In a dry-running pump this part joins a crank bearing to a piston that has no wrist pin, so it leans up to 4.7° each way at 1,400 rpm. It holds the 37 mm outer ring of a thin ball bearing, 7 mm wide; from that bearing's middle, a housing hub can be as near as 5.7 mm on one side and a counterweight stands 5 mm away on the other. At 63.3 mm above the bearing's axis it supports a flat sealing washer, 0.8 mm thick, that works in a 40 mm bore, and a retainer whose 16 mm hub reaches 2 mm below that level, with an M4 screw going 10.2 mm below it. It is pushed with 250 N and pulled with 110 N, runs up to 50 K above room temperature, and has to pass sideways through an 18 mm gate below the washer; the yearly need is 40,000.

Die-cast A380 keeps the moving mass low and gives the ribbed shape directly. The shank is an I-section of about 48 mm², so 250 N makes only 5 MPa, and it is narrow enough for the gate.

The eye is the difficult end. Over 50 K aluminium grows about 0.02 mm more than steel on 37 mm, so a press fit would slacken. The eye is bored to 37.02 mm, slit by 1 mm and closed by an M3 screw. The screw's axis lies only 3 mm outside the bore, so that the lugs don't tip and dent the thin ring. A lip at one side stops the bearing endways.

On top, a 38 mm disc supports the washer. Its 16.1 mm socket is 2 mm deep: the retainer's hub seats there, metal on metal, and the M4 thread goes on to 12 mm depth. Eye, slit, screw holes, disc face and socket are machined; the rest is only tumbled.

The model, in FreeCAD:

```python
"""Piston rod. The eye is slit, and a screw draws it lightly onto the bearing, to a set torque of only 0.4 N m: a press fit in aluminium would let go when hot.
The screw pulls close to the bore, so that the lugs don't tip and dent the bearing's thin ring."""

import math

import FreeCAD as App
import Part
from FreeCAD import Vector

AXIS_Z = 51
THROW = 5.5
TOP_CLEARANCE = 0.7
STOCK = 0.4  # on cast faces that are machined
M3 = 3
M4 = 4
ROD_BEARING = (25, 37, 7)  # 6805 with C4 clearance (0.023 to 0.041), of which journal and clamp take 0.018
DECK_Z = 54
FIN_H = 14
CAP_T = 5.5
CAP_Z = AXIS_Z + DECK_Z + FIN_H
PLATE_Z = CAP_Z + CAP_T
CUP_T = 0.8
RETAINER_T = 3.2
RETAINER_HUB_D = 16
RETAINER_H = 6
ROD_SOCKET_H = RETAINER_H - RETAINER_T - CUP_T  # its hub seats on the socket's floor, metal on metal
ROD_TOP = PLATE_Z - AXIS_Z - TOP_CLEARANCE - THROW - RETAINER_T - CUP_T
EYE_D, EYE_X, EYE_LIP_D, EYE_BORE = 44, (-5, 3.5), 34.5, ROD_BEARING[1] + 0.02
CLAMP_HALF, CLAMP_END, CLAMP_Z, CLAMP_SEAT_D, CLAMP_SEAT_H, SLIT_W, M3_CLEAR = 12.5, -26, -21.5, 6.35, 2, 1, 3.4
CLAMP_THREAD_L = 19.5
DISC_D, DISC_T, ROD_THREAD_L = 38, 2.5, 12
ABOUT_Z = (Vector(1, 0, 0), Vector(0, 0, 1))  # radius along x, height along z
ABOUT_X = (Vector(0, 1, 0), Vector(1, 0, 0))  # radius along y, height along x


def corner_at(points, i):
    """The directions from a corner to its neighbours and along its bisector, and half its angle."""
    before = (points[i - 1] - points[i]).normalize()
    after = (points[(i + 1) % len(points)] - points[i]).normalize()
    return before, after, (before + after).normalize(), before.getAngle(after) / 2


def rounded(points, radii):
    """A closed wire through the points, each corner rounded by its radius; 0 leaves it sharp."""
    corners = []
    for i, (point, radius) in enumerate(zip(points, radii)):
        before, after, inward, half = corner_at(points, i)
        reach = radius / math.tan(half)
        middle = point + inward * (radius / math.sin(half) - radius)
        corners.append((point + before * reach, middle, point + after * reach))
    edges = []
    for i, (start, middle, end) in enumerate(corners):
        if radii[i] > 0:
            edges.append(Part.Arc(start, middle, end).toShape())
        edges.append(Part.LineSegment(end, corners[(i + 1) % len(corners)][0]).toShape())
    return Part.Wire(edges)


def spun(*outline, plane=ABOUT_Z):
    """A round body from (radius, height) corners, about the plane's second axis; a third number rounds that corner."""
    radial, axis = plane
    points = [radial * corner[0] + axis * corner[1] for corner in outline]
    radii = [corner[2] if len(corner) == 3 else 0 for corner in outline]
    return Part.Face(rounded(points, radii)).revolve(Vector(0, 0, 0), axis, 360)


def tapered(outline, radius, x, length, taper):
    """A convex outline of (y, z) corners, drawn out along x from the given x and narrowing by the taper."""
    inset = abs(length) * math.tan(math.radians(taper))
    base = [Vector(x, y, z) for y, z in outline]
    end = []
    for i, point in enumerate(base):
        _, _, inward, half = corner_at(base, i)
        end.append(point + Vector(length, 0, 0) + inward * (inset / math.sin(half)))
    sections = [
        rounded(base, [radius] * len(base)),
        rounded(end, [max(radius - inset, 0)] * len(end)),
    ]
    return Part.makeLoft(sections, True, True)


def rod_casting():
    """The eye lies about x, the piston's disc on top, the clamp's lug below."""
    top = ROD_TOP + STOCK
    lug_section = [
        (-CLAMP_HALF, CLAMP_END),
        (CLAMP_HALF, CLAMP_END),
        (CLAMP_HALF, CLAMP_END + 14),
        (-CLAMP_HALF, CLAMP_END + 14),
    ]
    lug = tapered(lug_section, 1.5, 0, EYE_X[0], 2).fuse(tapered(lug_section, 1.5, 0, EYE_X[1], 2)).removeSplitter()

    web = [(-7, 18), (7, 18), (5.2, ROD_TOP - 4), (-5.2, ROD_TOP - 4)]
    web_half = EYE_X[1] - 0.3
    rod = tapered(web, 0, 0, web_half, 2).fuse(tapered(web, 0, 0, -web_half, 2)).removeSplitter()
    pocket = [(-4.3, 24), (4.3, 24), (3.5, ROD_TOP - 19), (-3.5, ROD_TOP - 19)]
    for side in (1, -1):
        rod = rod.cut(tapered(pocket, 2, side * EYE_X[1], -side * 2.3, 8))
    rod = rod.makeFillet(0.6, [e for e in rod.Edges if abs(abs(e.CenterOfMass.x) - EYE_X[1] + 2.3) < 0.01])

    eye = spun((0, EYE_X[0]), (EYE_D / 2 - 0.2, EYE_X[0], 0.8), (EYE_D / 2, 0), (EYE_D / 2 - 0.15, EYE_X[1], 0.8), (0, EYE_X[1]), plane=ABOUT_X)
    disc = spun((0, top), (DISC_D / 2, top), (DISC_D / 2, ROD_TOP - DISC_T, 0.8), (11, ROD_TOP - 3.3, 3), (4.3, ROD_TOP - 6.5, 2), (4.3, ROD_TOP - 17, 3), (0, ROD_TOP - 17))
    rod = rod.fuse(eye).fuse(disc).fuse(lug).removeSplitter()
    for core in rod_cores():
        rod = rod.cut(core)
    return rod


def rod_cores():
    """The cored eye, and the cored socket with its lead for the drill."""
    top, bore, socket = ROD_TOP + STOCK, EYE_BORE / 2 - STOCK, RETAINER_HUB_D / 2 - STOCK
    floor, seat = top - ROD_SOCKET_H, STOCK - ROD_BEARING[2] / 2
    return [spun((0, EYE_X[0]), (EYE_LIP_D / 2, EYE_X[0]), (EYE_LIP_D / 2 + 0.1, seat), (bore - 0.2, seat), (bore + 0.2, EYE_X[1]), (0, EYE_X[1]), plane=ABOUT_X),
            spun((0, top), (socket + 0.1, top), (socket - 0.1, floor), (1.55, floor), (1.25, floor - 8.5), (0, floor - 8.5))]


disc_top = Vector(0, 0, ROD_TOP)
down = Vector(0, 0, -1)
clamp = Vector(sum(EYE_X) / 2, CLAMP_HALF, CLAMP_Z)
across = Vector(0, -1, 0)
bearing_seat = Part.makeCylinder(
    EYE_BORE / 2, EYE_X[1] + ROD_BEARING[2] / 2, Vector(-ROD_BEARING[2] / 2, 0, 0), Vector(1, 0, 0)
)
slit = Part.makeBox(2 * DISC_D, SLIT_W, -CLAMP_END, Vector(-DISC_D, -SLIT_W / 2, CLAMP_END))

rod = rod_casting()
for tool in (
    Part.makeBox(2 * DISC_D, 2 * DISC_D, 10 * STOCK, Vector(-DISC_D, -DISC_D, ROD_TOP)),
    bearing_seat,
    Part.makeCylinder((RETAINER_HUB_D + 0.1) / 2, ROD_SOCKET_H, disc_top, down),
    Part.makeCylinder(M4 / 2, ROD_THREAD_L, disc_top, down),
    slit,
    Part.makeCylinder(CLAMP_SEAT_D / 2, CLAMP_SEAT_H, clamp, across),
    Part.makeCylinder(M3_CLEAR / 2, CLAMP_HALF, clamp, across),
    Part.makeCylinder(M3 / 2, CLAMP_THREAD_L, clamp, across),
):
    rod = rod.cut(tool)

result = rod.removeSplitter()
Part.show(result)
```
